This arm joins the shoulder and elbow of a palletizing robot, on parallel axes 700 mm apart. Both neighbours bolt to one flat side, the datum; each sinks 3 mm into it and bears on its end face. The shoulder shaft has a plain end 125 mm across, twelve M12 threads on 98 mm and a 6 mm dowel at 49 mm radius. The elbow reducer has a plain end 110 mm across, eight M8 threads on 82 mm and a 6 mm pin at 41 mm radius. Each pin sits square to the arm between two threads. A cable pipe stands out of each end face, 51.5 mm across and 17 mm long at the shoulder, 44 mm across and 15 mm long at the elbow. The arm keeps their collars in: one of 62 mm, sunk in the shaft, and one of 51 mm, 2.8 mm proud of the reducer. The reducer's M8 grease plug lies opposite its pin and must stay in reach. A gauge with 4 mm pins sets the zero of both joints; it enters the arm 11 mm inside the datum, at the front of the shoulder hub and at the end beyond the elbow. Peak torques are 1,206 and 593 Nm. A 16 mm cable bundle runs inside from axis to axis, tied and earthed midway. End buffers, 40 mm across, strike it 143 mm above the shoulder, 42 mm off-centre, 5.5 mm outside the datum, leaning 28°; and 138 mm beyond the elbow, 14 mm off, 24 mm outside, leaning 24°. We build 600 a year.

Cables inside and torque outside both ask for a closed box, so I cast it in A356 round a sand core, with walls of 8 to 11 mm. It tapers toward the elbow. At the narrowest place, 80 x 77 mm, the full 1,206 Nm would give about 25 MPa.

The hubs are 168 and 138 mm across. Their outer sides are open, so that a wrench reaches the screws, which clamp floors 17 mm thick. The openings also hold the core, and a 62 mm hole in the inner face holds it at mid-length. A boss inside keeps a full wall round that hole's recess.

A lug above the shoulder and a wedge on a horn beyond the elbow take the buffers. Their flanks lean 28° and 24° to meet them squarely. Both hubs are bored in one set-up, which keeps the axes parallel. Inside are bosses for the cable bracket and the earth screw.

The part in build123d (millimetres):

```python
"""Lower arm. The origin lies on the shoulder axis, 150 mm outside the datum, which is the plane y = 150; z runs to the elbow, and the front is -x."""

import math
from collections import namedtuple
from functools import cache
from build123d import *

Round = namedtuple("Round", "start outside inside edge", defaults=((), 0.5))  # steps (diameter, up to z); a pair of diameters is a cone
LOWER_ARM = 700
DIAMOND_HEAD = 6
DRILL_POINT = math.tan(math.radians(20))
GAUGE_PIN, GAUGE_DEPTH, GAUGE_POINT = 4, 10, 1.1
PITCH = {3: 0.5, 4: 0.7, 5: 0.8, 6: 1, 8: 1.25, 10: 1.5, 12: 1.75, 16: 1.5}
CLEARANCE = {3: 3.4, 4: 4.5, 5: 5.5, 6: 6.6, 8: 9, 10: 11, 12: 13.5}
CAP_HEAD = {3: (5.5, 2.5), 4: (7, 3), 5: (8.5, 4), 6: (10, 5), 8: (13, 6), 10: (16, 8), 12: (18, 10)}  # ISO 4762: head, key


def polar(radius, angle, centre=(0, 0)):
    return centre[0] + radius * math.cos(math.radians(angle)), centre[1] + radius * math.sin(math.radians(angle))


def ring(diameter, count, first=0, centre=(0, 0)):
    return [polar(diameter / 2, first + 360 * k / count, centre) for k in range(count)]


def moved(points, by):
    return [(p[0] + by[0], p[1] + by[1], *p[2:]) for p in points]


def corners(points):
    """The outline of a polygon whose corners (u, v, radius) are rounded."""
    circles = []
    for before, (u, v, radius), after in zip(points[-1:] + points[:-1], points, points[1:] + points[:1]):
        a, b = ((Vector(p[:2]) - Vector(u, v)).normalized() for p in (before, after))
        centre = Vector(u, v) + (a + b).normalized() * radius / math.sin(math.radians(a.get_angle(b)) / 2)
        circles.append((centre.X, centre.Y, math.copysign(radius, b.cross(a).Z)))
    return circles


def outline(circles, inset=0):
    """The closed wire round the circles, anticlockwise."""
    circles = [(u, v, r - inset) for u, v, r in circles]
    if len(circles) == 1:
        return Wire.make_circle(circles[0][2], Plane(circles[0][:2]))
    pairs = list(zip(circles, circles[1:] + circles[:1]))
    normals = [math.degrees(math.atan2(b[1] - a[1], b[0] - a[0]) - math.acos((a[2] - b[2]) / math.dist(a[:2], b[:2]))) for a, b in pairs]
    edges = []
    for (a, b), arrive, leave in zip(pairs, normals[-1:] + normals[:-1], normals):
        turn = (leave - arrive) % 360 - 360 * (a[2] < 0)
        edges.append(Edge.make_three_point_arc(*(polar(a[2], arrive + turn * t, a) for t in (0, 0.5, 1))))
        edges.append(Edge.make_line(polar(a[2], leave, a), polar(b[2], leave, b)))
    return Wire(edges)


SHAFT_END = -51
HUB_FACE = -35
SPIGOT = 125
SPIGOT_DEPTH = 3
PIPE_WAY = 56
COLLAR_SEAT = 3
SHAFT_SCREWS, SHAFT_DOWEL = ring(98, 12, 15), [polar(49, 0)]
COVER_HUB = 250
SYNC_ANGLE = 218
SYNC_FACE = 127
SYNC_HEIGHT = -24
WAIST_JOINT = 197
STOP_RADIUS = 146
STOP_SPREAD = 28
BUFFER_SIZE = 40
BUFFER_SEAT = 10
BASE_NECK = 190
BASE_TOP = WAIST_JOINT + SHAFT_END + SPIGOT_DEPTH
EARTH_SPOT, SPOT_DEPTH, EARTH_THREAD = 14, 1.5, 7.5  # each earth seat is spot-faced, and masked against the paint
ARM_FACE, ARM_PARTING, ARM_WALL, ARM_FLOOR = 150, 200, 8, 170
ARM_ROWS = [  # z, x0, x1, y0, y1
    (20, -76, 62, 163, 236), (110, -77, 57, 166, 245), (210, -72, 52, 167, 250), (340, -59, 46, 161, 248), (470, -47, 39, 154, 238), (580, -43, 37, 153, 230), (680, -46, 40, 154, 222)]
ARM_HUBS = [(0, 168, 126, 246), (LOWER_ARM, 138, 102, 228)]  # z, outside, room, far face
ARM_PAD, ARM_PAD_ROOT, ARM_PAD_FACE = [(173, 550, 8), (ARM_PARTING, 548, 8), (ARM_PARTING, 600, 8), (173, 598, 8)], -38, -48  # a long pad on the front, under the elbow
ARM_LUG = (173, 128)  # root and top of the shoulder's stop lug
ARM_BOSS, ARM_BOSS_FACE = (-45, 195), 164
CORE_HOLE, CORE_RECESS, CORE_AT, CORE_SEAT = 62, 74, (-7, 352), 167
CORE_BOSS = CORE_RECESS + 2 * ARM_WALL  # inside the beam: it carries a full wall round the recess of the plug that shuts the core's hole
ARM_BRACKET, ARM_EARTH, ARM_BRACKET_SEAT = (-24, CORE_AT[1]), (3, 337), 233
CAP_SCREWS = [ring((outside + room) / 2, 4, 45) for _, outside, room, _ in ARM_HUBS]
SIDE_FACE = 70
CARRIER = 110
CARRIER_SCREWS = ring(82, 8, 22.5)
CARRIER_DOWEL = [polar(41, 0)]
ELBOW_OUTLET = [polar(41, 180)]
ELBOW_STOP, ELBOW_STOP_ANGLE = (132, 126), 24  # the buffers' distance from the elbow axis and their y, and the angle between the two arms at the stop
ELBOW_LUG, WEDGE_TOP, HORN_ROOT, HORN_TOP = (44, 36, 148), 106, (27, 58), 166  # length, thickness and top of the elbow housing's lug, which carries the buffers; where the horn leaves the hub (x, z from the elbow axis)
ELBOW_BUFFER = Round(-12, [(8, 0), (BUFFER_SIZE, 25)], edge=1)
CARRIER_FACE, ELBOW_WAY, ELBOW_COLLAR = ARM_FACE + SPIGOT_DEPTH, 46, 51
NOSE_FACE = -190
FRONT_BEARING = -187
ROLL_PAD = -97
SEAL_TRACK = Round(FRONT_BEARING - 35, [(90, FRONT_BEARING)], [(80, FRONT_BEARING)], 1)
FORK = 27
EAR_FLOOR = 38
WRIST_PROFILE = [(0, 0, 47), (62, -242.5, -200), (140, -38, 6), (140, 38, 6), (62, 242.5, -200)]
TILT_DRUM = 35


def station(axis, point, at, way=1):
    """A place on a line along the axis, with its z pointing that way."""
    u, v = point
    origin, x_dir, z_dir = {"X": ((at, u, v), (0, 1, 0), (way, 0, 0)), "Y": ((u, at, v), (1, 0, 0), (0, way, 0)), "Z": ((u, v, at), (1, 0, 0), (0, 0, way))}[axis]
    return Plane(origin, x_dir, z_dir).location


def across(axis, at):
    return {"X": Plane.YZ.offset(at), "Y": Plane.XZ.offset(-at), "Z": Plane.XY.offset(at)}[axis]


def half_section(points):
    """The face in the XZ plane through points (radius, z)."""
    return Face(Wire.make_polygon([(r, 0, z) for r, z in points]))


def lofted(axis, rows, rounded=0):
    """A body through outlines (at, circles, inset); the edge of the last one is rounded."""
    with BuildPart() as body:
        loft([across(axis, at) * Face(outline(circles, inset)) for at, circles, inset in rows], ruled=True)
        if rounded:
            fillet(body.faces().sort_by(getattr(Axis, axis))[-1 if rows[-1][0] > rows[0][0] else 0].edges(), rounded)
    return body.part


def slab(axis, circles, root, top, rounded=0, draft=1.5, inset=0):
    """An outline drawn from root to top with foundry draft."""
    return lofted(axis, [(root, circles, inset), (top, circles, inset + abs(top - root) * math.tan(math.radians(draft)))], rounded)


def boss(axis, point, diameter, root, top, rounded=0, draft=2):
    """A round boss with that diameter at its top."""
    height = abs(top - root)
    with BuildPart() as body:
        revolve(half_section([(0, 0), (diameter / 2 + height * math.tan(math.radians(draft)), 0), (diameter / 2, height), (0, height)]), Axis.Z)
        if rounded:
            fillet(body.faces().sort_by(Axis.Z)[-1].edges(), rounded)
    return station(axis, point, root, math.copysign(1, top - root)) * body.part


def sink(axis, points, mouth, end, profile, frame):
    cutter = Solid.revolve(half_section(profile), 360, Axis.Z)
    add([frame * station(axis, p, mouth, math.copysign(1, end - mouth)) * cutter for p in points], mode=Mode.SUBTRACT)


def bore(axis, points, diameter, mouth, end, frame=Location(), pointed=False):
    """Plain holes from mouth to end."""
    r, depth = diameter / 2, abs(end - mouth)
    sink(axis, points, mouth, end, [(0, 0), (r, 0), (r, depth), (0, depth + pointed * r * DRILL_POINT)], frame)


def seat(axis, points, diameter, mouth, end, frame=Location(), lead=0.5):
    """Bores that fit something, with a lead-in."""
    r, depth = diameter / 2, abs(end - mouth)
    sink(axis, points, mouth, end, [(0, 0), (r + lead, 0), (r, lead), (r, depth), (0, depth)], frame)


def dowel_hole(axis, points, diameter, mouth, end, frame=Location()):
    """Blind reamed holes, with a lead-in and the drill's point."""
    r, depth = diameter / 2, abs(end - mouth)
    sink(axis, points, mouth, end, [(0, 0), (r + 0.3, 0), (r, 0.3), (r, depth), (r - 0.1, depth), (r - 0.1, depth + 1), (0, depth + 1 + (r - 0.1) * DRILL_POINT)], frame)


def diamond_hole(axis, points, diameter, mouth, way):
    """For a diamond pin's head: blind, so that the pin is shut in."""
    dowel_hole(axis, points, diameter, mouth, mouth + way * (DIAMOND_HEAD + 0.5))


def tapped(axis, points, size, mouth, end, frame=Location()):
    """Blind threads from mouth to end; the tap drill goes two pitches deeper."""
    r, core, depth = size / 2, (size - PITCH[size]) / 2, abs(end - mouth)
    drilled = depth + 2 * PITCH[size]
    sink(axis, points, mouth, end, [(0, 0), (r, 0), (r, depth), (core, depth), (core, drilled), (0, drilled + core * DRILL_POINT)], frame)


def earth_seat(axis, points, face, way):
    floor = face + way * SPOT_DEPTH
    bore(axis, points, EARTH_SPOT, face, floor)
    tapped(axis, points, 5, floor, floor + way * EARTH_THREAD)


CENTRE = (0, 0)
SYNC_SEAT = Rot(Z=SYNC_ANGLE) * Pos(SYNC_FACE, 0) * Rot(Y=1) * station("X", (0, SYNC_HEIGHT), 0)
GAUGE_HOLES = {  # each starts 2 above the surface
    "Base": [Rot(Z=SYNC_ANGLE) * station("X", (0, BASE_TOP - 11), BASE_NECK / 2 + 3, -1)],
    "Waist cover": [SYNC_SEAT * station("Z", CENTRE, 2, -1)],
    "Shoulder cover": [station("X", (0, HUB_FACE + 9), -COVER_HUB / 2)],
    "Lower arm": [station("X", (ARM_FACE + 11, 0), -ARM_HUBS[0][1] / 2 - 1), station("Z", (0, ARM_FACE + 11), LOWER_ARM + HORN_TOP + 2, -1)],
    "Elbow housing": [station("Z", (0, SIDE_FACE + 11), 105, -1)],
    "Roll case": [station("Z", (NOSE_FACE + 16, 0), ROLL_PAD - 2)],
    "Forearm tube": [station("Y", (0, SEAL_TRACK.start - 12), -61)],
    "Wrist housing": [station("Z", (0, (FORK + EAR_FLOOR) / 2), WRIST_PROFILE[0][2] + 2, -1)],
    "Tilt body": [station("Z", CENTRE, TILT_DRUM + 2, -1)]}


def gauge_holes(piece):
    r = GAUGE_PIN / 2
    for place in GAUGE_HOLES[piece]:
        sink("Z", [CENTRE], 0, GAUGE_DEPTH, [(0, 0), (r, 0), (r, GAUGE_DEPTH), (0, GAUGE_DEPTH + GAUGE_POINT)], place)


def arm_beam(wall=0):
    """The tapering box beam, drafted both ways from the parting; with a wall, the room inside it."""
    sections = []
    for z, front, back, near, far in ARM_ROWS:
        side = [(wall + 2, near + wall, 11 - wall / 2), (wall - 1, ARM_PARTING, 20), (wall + 2, far - wall, 15 - wall / 2)][::2 if wall else 1]
        sections.append(Plane.XY.offset(z) * Face(outline(corners([(back - u, y, r) for u, y, r in side] + [(front + u, y, r) for u, y, r in reversed(side)]))))
    with BuildPart() as beam:
        loft(sections)
    return beam.part


def arm_lug():
    """The stop lug; its flanks lie square to the shoulder's buffers."""
    flank = [Vector(BUFFER_SEAT - BUFFER_SIZE, STOP_RADIUS + u).rotate(Axis.Z, -STOP_SPREAD) for u in (-15, 25)]
    plan = corners([(p.X, p.Y, 4) for p in flank] + [(-p.X, p.Y, 4) for p in reversed(flank)])
    return slab("Y", plan, *ARM_LUG, rounded=2, draft=1, inset=-0.5)


def arm_horn():
    """The elbow's stop: a horn above the hub, with a wedge whose flanks lie square to the buffers."""
    reach = ELBOW_LUG[1] / 2 + ELBOW_BUFFER.outside[-1][1]
    toe, heel = (Vector(-reach, ELBOW_STOP[0] + u).rotate(Axis.Z, -ELBOW_STOP_ANGLE) for u in (-22, 28))
    plan = lambda *side: corners([(p.X, LOWER_ARM + p.Y, 4) for p in side] + [(-p.X, LOWER_ARM + p.Y, 4) for p in reversed(side)])
    face = ARM_FACE + 4
    return [slab("Y", plan(Vector(HORN_ROOT), heel), ARM_PARTING, face, rounded=1.5, draft=1, inset=-3),
            slab("Y", plan(toe, heel), face, WEDGE_TOP, rounded=2, draft=1, inset=-0.5)]


@cache
def lower_arm_skin():
    with BuildPart() as skin:
        add(arm_beam())
        for z, outside, _, far in ARM_HUBS:
            r = outside / 2
            hub = half_section([(0, ARM_FACE), (r - 4, ARM_FACE), (r - 1.5, ARM_FACE + 3), (r, ARM_PARTING), (r - 1.5, far), (0, far)])
            add(station("Y", (0, z), 0) * Solid.revolve(hub, 360, Axis.Z))
        add(slab("X", ARM_PAD, ARM_PAD_ROOT, ARM_PAD_FACE, draft=25))
        add([arm_lug(), *arm_horn()])
        add(boss("Y", ARM_BOSS, 18, ARM_BOSS_FACE + 6, ARM_BOSS_FACE, draft=12))
    return skin.part


@cache
def lower_arm_room():
    with BuildPart() as room:
        add(arm_beam(ARM_WALL))
        for z, outside, inside, far in ARM_HUBS:
            add(boss("Y", (0, z), outside - 12, ARM_FACE, ARM_FLOOR + 2), mode=Mode.SUBTRACT)
            add(boss("Y", (0, z), inside - 2, far + 5, ARM_FLOOR + 2, draft=1))
        add(boss("Y", CORE_AT, CORE_BOSS, ARM_FACE, CORE_SEAT + ARM_WALL), mode=Mode.SUBTRACT)
        add(boss("Y", CORE_AT, CORE_HOLE - 6, ARM_PARTING, ARM_FACE, draft=0))
        add([boss("Y", p, d, 250, ARM_BRACKET_SEAT) for p, d in ((ARM_BRACKET, 28), (ARM_EARTH, EARTH_SPOT - 1))], mode=Mode.SUBTRACT)
    return room.part


with BuildPart() as arm:
    add(lower_arm_skin())
    add(lower_arm_room(), mode=Mode.SUBTRACT)
    for (z, _, _, far), pilot, way, screws, size, cap in zip(ARM_HUBS, (SPIGOT, CARRIER), (PIPE_WAY, ELBOW_WAY), (SHAFT_SCREWS, CARRIER_SCREWS), (12, 8), CAP_SCREWS):
        seat("Y", [(0, z)], pilot, ARM_FACE, ARM_FACE + SPIGOT_DEPTH)
        bore("Y", [(0, z)], way, ARM_FACE, ARM_PARTING)
        bore("Y", moved(screws, (0, z)), CLEARANCE[size], ARM_FACE, ARM_FLOOR)
        bore("Y", moved(screws, (0, z)), CAP_HEAD[size][0] + 2, ARM_FLOOR + 10, ARM_FLOOR)
        tapped("Y", moved(cap, (0, z)), 5, far, far - 10)
    dowel_hole("Y", SHAFT_DOWEL, 6, ARM_FACE + SPIGOT_DEPTH, ARM_FACE + SPIGOT_DEPTH + 9)
    diamond_hole("Y", moved(CARRIER_DOWEL, (0, LOWER_ARM)), 6, ARM_FACE + SPIGOT_DEPTH, 1)
    bore("Y", [(0, LOWER_ARM)], ELBOW_COLLAR + 1, CARRIER_FACE, CARRIER_FACE + COLLAR_SEAT)
    bore("Y", moved(ELBOW_OUTLET, (0, LOWER_ARM)), CLEARANCE[12], ARM_FACE, ARM_PARTING)
    bore("Y", [CORE_AT], CORE_RECESS, ARM_FACE, CORE_SEAT)
    seat("Y", [CORE_AT], CORE_HOLE, CORE_SEAT, CORE_SEAT + 10)
    tapped("Y", [ARM_BRACKET], 5, ARM_BRACKET_SEAT, ARM_BRACKET_SEAT + 8.5)
    earth_seat("Y", [ARM_EARTH], ARM_BRACKET_SEAT, 1)
    tapped("Y", [ARM_BOSS], 6, ARM_BOSS_FACE, ARM_BOSS_FACE + 6)
    gauge_holes("Lower arm")

result = arm.part
```
